A heat sink is screwed under the floor of a mower's sealed chassis, and its spine passes up through an opening. This part keeps hose water (IPX5) out of that opening.
- Heat sink: a flat plate, 136 x 26 mm.
- Floor opening: 100 x 8 mm, corners of 3 mm radius, in the middle of the plate.
- Two posts, 6.5 mm across, stand 60 mm to each side of the middle, on the long centre line. They hold plate and floor 1.9 mm apart.
- The floor is moulded plastic and may be slightly warped; only the two post screws press the plate.
- Warm when the motors work; wet grass outside. 60,000 a year.

Only two screws press a long plate against moulded plastic, so the seal must be soft and follow an uneven gap. Closed-cell sponge does that with little force; solid rubber, squeezed as far, would bow the plastic floor.

The sheet is 3 mm thick and the posts stop it at 1.9 mm, a squeeze of 1.1 mm or 37 percent. A few tenths of warp still leave it pressed.

The outline is 134 x 24 mm, 1 mm inside the plate's edge all round. The window matches the floor's opening, which leaves a band 8 mm wide along each side. Holes of 6.8 mm pass the posts, so the foam isn't trapped under them and can't alter the gap. Being flat, the piece is cut with a steel-rule die.

CAD program (FreeCAD, mm):

```python
"""Gasket of the heat sink, here called the comb. The middle of its plate is at x = 50, y = 0, and the long centre line runs along y."""

import FreeCAD as App
import Part
from FreeCAD import Vector

SIDES = (-1, 1)
GASKET = 3.0
GASKET_HOLE = 6.8
COMB_X = 50
COMB_HALF = 68
COMB_SCREW_Y = 60


def rounded_block(half_x, half_y, radius):
    """A block as thick as the gasket, centred on the comb, with rounded upright edges."""
    block = Part.makeBox(2 * half_x, 2 * half_y, GASKET, Vector(COMB_X - half_x, -half_y, 0))
    upright = [e for e in block.Edges if e.BoundBox.ZLength > GASKET / 2]
    return block.makeFillet(radius, upright)


outside = rounded_block(12, COMB_HALF - 1, 4)
window = rounded_block(4, 50, 3)
holes = [Part.makeCylinder(GASKET_HOLE / 2, GASKET, Vector(COMB_X, side * COMB_SCREW_Y, 0)) for side in SIDES]

result = outside.cut([window, *holes])
Part.show(result)
```
